This pane closes the front of a charging dock for a cleaning robot. It lets an infrared beacon shine through and holds the two charging contacts. The housing offers a recess of 126.4 × 42.4 mm with 8.2 mm corners and a ledge 4.2 mm wide. Take the middle of the ledge's plane as datum, with depths counted toward the robot. The contacts sit at x ±49, on the middle line. They are 7 mm barrels with an 8.4 mm collar whose underside must be at depth 14, because the robot's round tail falls back there. The beacon's board, 84 × 28 mm with 2.4 mm holes at x ±33, has its front at depth -11.2. A robot that drives in hard can push each contact with 20 N. Annual need: 100,000, one per dock.

The beacon decides the material: polycarbonate that passes infrared and looks black. Once it is injection moulded, the contacts' posts and the board's bosses come with the pane, so beacon and contacts keep their places relative to each other.

The pane is 2 mm thick and 126 × 42 mm, with 0.2 mm of play all round, and is bonded to the ledge. From its face two oval posts, 10 × 18 mm, stand out 12 mm to carry the barrels' collars. The barrels are glued into bores that run right through, and the collars pass a 20 N push straight to the posts. A blind core from behind keeps the long side of each post from becoming a thick lump that would sink as it cools.

On the back, two 4.6 mm bosses reach 11.2 mm to the board. Their screw holes are 1.9 mm, wide enough for a thread-forming 2.2 mm screw in this hard plastic.

The part in build123d (millimetres):

```python
"""Dock window. Infrared-passing pane with the two posts of the charging pins; its face is at z = 2."""

import math
from build123d import *

WALL = 2
DRAFT = 0.6
TIGHT = 0.04
GLUE_GAP = 0.1
SMALL_BOSS = 4.6
HARD_PILOT = 1.9
CONTACT_X = 49
CONTACT_Z = 70
PANE_W, PANE_Z, PANE_Y, PIN_D, PIN_L, PIN_POST = 126, (49, 91), -62.2, 10, 14, 18
DOCK_BOARD_SCREW_X = 33
DOCK_BOARD_Y = -51


def both(*points):
    """The points, with their mirror images across the middle of the pane."""
    return [(side * x, y) for x, y in points for side in (-1, 1)]


def discs(d, points=((0, 0),)):
    with BuildSketch() as outline:
        with Locations(*points):
            Circle(d / 2)
    return outline.sketch


def rect(x0, x1, y0, y1, r=0, grow=0):
    with BuildSketch() as outline:
        with Locations(((x0 + x1) / 2, (y0 + y1) / 2)):
            Rectangle(abs(x1 - x0) + 2 * grow, abs(y1 - y0) + 2 * grow)
        if r:
            fillet(outline.vertices(), r + grow)
    return outline.sketch


def centred(w, h, r=0, at=(0, 0), grow=0):
    return rect(at[0] - w / 2, at[0] + w / 2, at[1] - h / 2, at[1] + h / 2, r, grow)


def oval(w, h, at=(0, 0), angle=0):
    with BuildSketch() as outline:
        with Locations(at):
            SlotOverall(w, h, rotation=angle)
    return outline.sketch


def prisms(outline, z0, z1, draft=DRAFT, plane=Plane.XY, r=0):
    """The outline, true to size at z0, drawn in by the draft on its way to z1, where r rounds its edges."""
    solids = []
    for face in [f for part in (outline if isinstance(outline, list) else [outline]) for f in part.faces()]:
        solid = Solid.extrude(face.moved(Pos(0, 0, z0)), (0, 0, z1 - z0))
        if draft:
            sides = [f for f in solid.faces() if abs(f.normal_at().Z) < 0.5]
            solid = solid.draft(sides, Plane((0, 0, z0), z_dir=(0, 0, z1 - z0)), draft)
        if r:
            solid = solid.fillet(r, solid.faces().sort_by(Axis.Z)[-1 if z1 > z0 else 0].edges())
        solids.append(solid.moved(Location(plane)))
    return solids


def pad(outline, z0, z1, draft=DRAFT, plane=Plane.XY, r=0):
    add(prisms(outline, z0, z1, draft, plane, r))


def pocket(outline, z0, z1, draft=DRAFT, plane=Plane.XY, r=0):
    add(prisms(outline, z0, z1, draft, plane, r), mode=Mode.SUBTRACT)


def pilots(d, points, mouth, end):
    """Holes with a lead-in at their mouth."""
    pocket(discs(d, points), mouth, end)
    pocket(discs(d + 0.8, points), mouth, mouth + math.copysign(0.5, end - mouth), 40)


def seat(d, points, mouth, end, tight=2 * TIGHT):
    """A moulded seat for a part of diameter d: its draft is the lead-in, and it is narrowest at its end, where a negative `tight` leaves play for glue."""
    pocket(discs(d - tight + 2 * abs(end - mouth) * math.tan(math.radians(DRAFT)), points), mouth, end)


middle = sum(PANE_Z) / 2
pins, screws = both((CONTACT_X, CONTACT_Z - middle)), both((DOCK_BOARD_SCREW_X, 0))
with BuildPart() as pane:
    pad(centred(PANE_W, PANE_Z[1] - PANE_Z[0], 8), 0, WALL, 0)
    chamfer(pane.edges().group_by(Axis.Z)[-1], 0.5)
    pad([oval(PIN_POST, PIN_D, (x, y - (PIN_POST - PIN_D) / 2), 90) for x, y in pins], WALL, PIN_L)
    fillet(pane.edges().group_by(Axis.Z)[-1], 0.8)
    pocket(discs(PIN_D - 4, [(x, y - PIN_POST + PIN_D) for x, y in pins]), 0, PIN_L - WALL)  # cores the posts
    seat(7, pins, PIN_L, PIN_L / 2, -GLUE_GAP / 2)
    seat(7, pins, 0, PIN_L / 2, -GLUE_GAP)
    pad(discs(SMALL_BOSS, screws), 0, PANE_Y - DOCK_BOARD_Y)
    pilots(HARD_PILOT, screws, PANE_Y - DOCK_BOARD_Y, -1)

result = pane.part
```
